A quadcopter lands on its arm tips and knocks them on walls. Each tip needs a soft shoe that owners can change.

Datum: motor axis at ground level; u points out along the arm, v across; mm.
- The arm's pad is 2.5 thick, underside 2.2 above ground. Its half outline runs (2, 5.6), (5.6, 5.6), (9.3, 2.9), (10.6, 0) in (u, v).
- The motor's feet stand on the pad and reach 6.3 from the axis. Its bell, 17.7 across, turns from 8.1 above ground.
- Two screw heads, 3.8 across and 1.3 high, sit under the pad at (3.2, ±3.2) and must clear the ground.
- The aircraft weighs up to 182 g and touches down at up to 1.5 m/s.
- 8,000 a year, one shape for all corners.

One mould serves all four corners, since the boot is symmetrical about the arm. TPU takes the knocks and stretches over the pad.

The boot slides on from outside. Its slot is 2.4 mm high on a 2.5 mm pad, so it grips, and it opens toward the arm, where a slide in the mould can leave. Two 3.6 mm holes in the sole snap over the 3.8 mm screw heads and stop the boot from flying off. The 2.2 mm sole holds those heads 0.9 mm clear of the ground.

The rim is 1.3 mm thick at the sides. On top a lip folds over the pad's end, cut back to a radius of 6.6 mm so that it misses the motor's feet by 0.3 mm. The boot is 6 mm high, 2.1 mm below the turning bell.

CAD program (CadQuery, mm):

```python
"""Arm boot. Is pushed over a motor pad. The heads of the two outer motor screws bear on the pad, and peg its sole."""

from math import cos, radians, sin
import cadquery as cq

HEAD_D = 3.8
SOLE = 2.2
BOTTOM_T = 2.5
DECK = SOLE + BOTTOM_T
MOTOR_PCD = 9
FEET = [(MOTOR_PCD / 2 * cos(radians(a)), MOTOR_PCD / 2 * sin(radians(a))) for a in (45, -45, 135, -135)]
PAD_TIP = [(0, 4.6, 1.5), (2, 5.6, 2), (5.6, 5.6, 2), (9.3, 2.9, 2)]
PAD_NOSE = (10.6, 0, 3)
SQUEEZE = 0.1  # of the TPU pieces on what they grip, a side
BOOT = [(0.3, 6.9, 1), (6.3, 6.9, 2.5), (10.5, 3.6, 3)]
BOOT_NOSE, BOOT_H, BOOT_LIP, BOOT_LIP_FROM = (11.9, 0, 4), 6, 6.6, 2.4


def prism(corners, height, z=0):
    """A prism from z up, through corners (x, y, radius)."""
    body = cq.Workplane("XY", origin=(0, 0, z)).polyline([c[:2] for c in corners]).close().extrude(height)
    for x, y, r in corners:
        if r:
            body = body.edges(cq.selectors.NearestToPointSelector((x, y, z + height / 2))).fillet(r)
    return body


def across(corners):
    return [(u, -v, r) for u, v, r in reversed(corners)]


def pad_slot():
    """The boot's room for the motor pad, open toward the arm."""
    half = [(-BOOT_LIP, PAD_TIP[1][1], 0)] + PAD_TIP[2:]
    return prism(half + [PAD_NOSE] + across(half), BOTTOM_T - SQUEEZE, SOLE)


deck = cq.Workplane("XY", origin=(0, 0, DECK - SQUEEZE))

boot = (
    prism(BOOT + [BOOT_NOSE] + across(BOOT), BOOT_H)
    .faces("<Z").edges().chamfer(0.3)
    .cut(pad_slot())
    .cut(deck.circle(BOOT_LIP).extrude(BOOT_H))
    .cut(deck.rect(2 * BOOT_LIP_FROM, 3 * BOOT_LIP).extrude(BOOT_H))
    .cut(cq.Workplane("XY").pushPoints(FEET[:2]).circle(HEAD_D / 2 - SQUEEZE).extrude(SOLE))
)

result = boot
```
